Under the screen of a delivery robot, two depth cameras look out of the mast. They need a front that closes the mast and lets them see.

Origin: top edge of the mast's front sheet, forward and up positive.

- Side cheeks of the mast: inner faces 137 mm apart, 1.5 mm steel.
- The screen housing's underside passes 64.5 mm up at 38 mm forward.
- Camera A: lenses 7 mm forward, 20 mm up, looking 18 degrees below level.
- Camera B: lenses 19 mm forward, 33 mm up, looking 66 degrees below level.
- Both see 79 degrees across and 63 high; their lenses lie within 21 mm of the centreline.
- One flat infrared pane, stuck on from inside, should serve both; allow at least 4 mm of lap.
- White, like the mast. 500 a year.

One flat pane has to suit two cameras, so I slope it halfway between their directions: 42 degrees below level. Each then looks through it at 24 degrees off square, and their views cross close to the pane, so a single opening is enough.

The slope runs 57 mm up and forward from the mast's front sheet, to a point 38 mm forward and 42 mm up. There the sheet bends and rises straight to 1 mm below the screen housing, which closes the gap. One bend makes the whole part.

The window is 114 × 43 mm. Along the slope it leaves 7 mm of sheet at either end, and 11.5 mm at the sides, enough for the pane's adhesive lap.

I use 1.5 mm DC01, as thick as the cheeks, so that both edges weld evenly. It is laser-cut, bent, welded in 137 mm wide and coated together with the mast.

CAD program (CadQuery, mm):

```python
"""Hood. Forward is -y and up is +z; the top edge of the mast's front sheet, the brief's origin, lies at y = -320, z = 930."""

from math import cos, radians, sin, tan
import cadquery as cq

MAST_W = 140
MAST_FRONT = -320
MAST_T = 1.5
HOOD_Z, HOOD_SLOPE, HOOD_L, HOOD_WINDOW = 930, 42, 57, (114, 43)
HEAD_LEAN = 27
HEAD_AT = (0, -363, 997)
LEFT = (1, 0, 0)

SLOPE_COS, SLOPE_SIN = cos(radians(HOOD_SLOPE)), sin(radians(HOOD_SLOPE))
HOOD_PLACE = cq.Plane((0, MAST_FRONT, HOOD_Z), LEFT, (0, -SLOPE_COS, -SLOPE_SIN))  # y up the slope

# points of the side view, as (y, z)
HOOD_KNEE = (MAST_FRONT - HOOD_L * SLOPE_SIN, HOOD_Z + HOOD_L * SLOPE_COS)
HOOD_TOP = (HOOD_KNEE[0], HEAD_AT[2] - (HOOD_KNEE[0] - HEAD_AT[1]) * tan(radians(HEAD_LEAN)))
INNER_KNEE = (HOOD_KNEE[0] + MAST_T, HOOD_KNEE[1] + MAST_T * tan(radians(HOOD_SLOPE / 2)))

hood = (
    cq.Workplane("YZ")
    .polyline([
        (HOOD_TOP[0], HOOD_TOP[1] - 1),
        HOOD_KNEE,
        (MAST_FRONT, HOOD_Z),
        (MAST_FRONT + MAST_T * SLOPE_COS, HOOD_Z + MAST_T * SLOPE_SIN),
        INNER_KNEE,
        (HOOD_TOP[0] + MAST_T, HOOD_TOP[1] - 1),
    ])
    .close()
    .extrude(MAST_W / 2 - MAST_T, both=True)
)

# the bend has an inside radius of the sheet's thickness
hood = hood.edges("|X").edges(cq.selectors.NearestToPointSelector((0, *HOOD_KNEE))).fillet(2 * MAST_T)
hood = hood.edges("|X").edges(cq.selectors.NearestToPointSelector((0, *INNER_KNEE))).fillet(MAST_T)

window = (
    cq.Workplane(HOOD_PLACE)
    .center(0, HOOD_L / 2)
    .placeSketch(cq.Sketch().rect(*HOOD_WINDOW).vertices().fillet(2))
    .extrude(-MAST_T)
)

result = hood.cut(window)
```
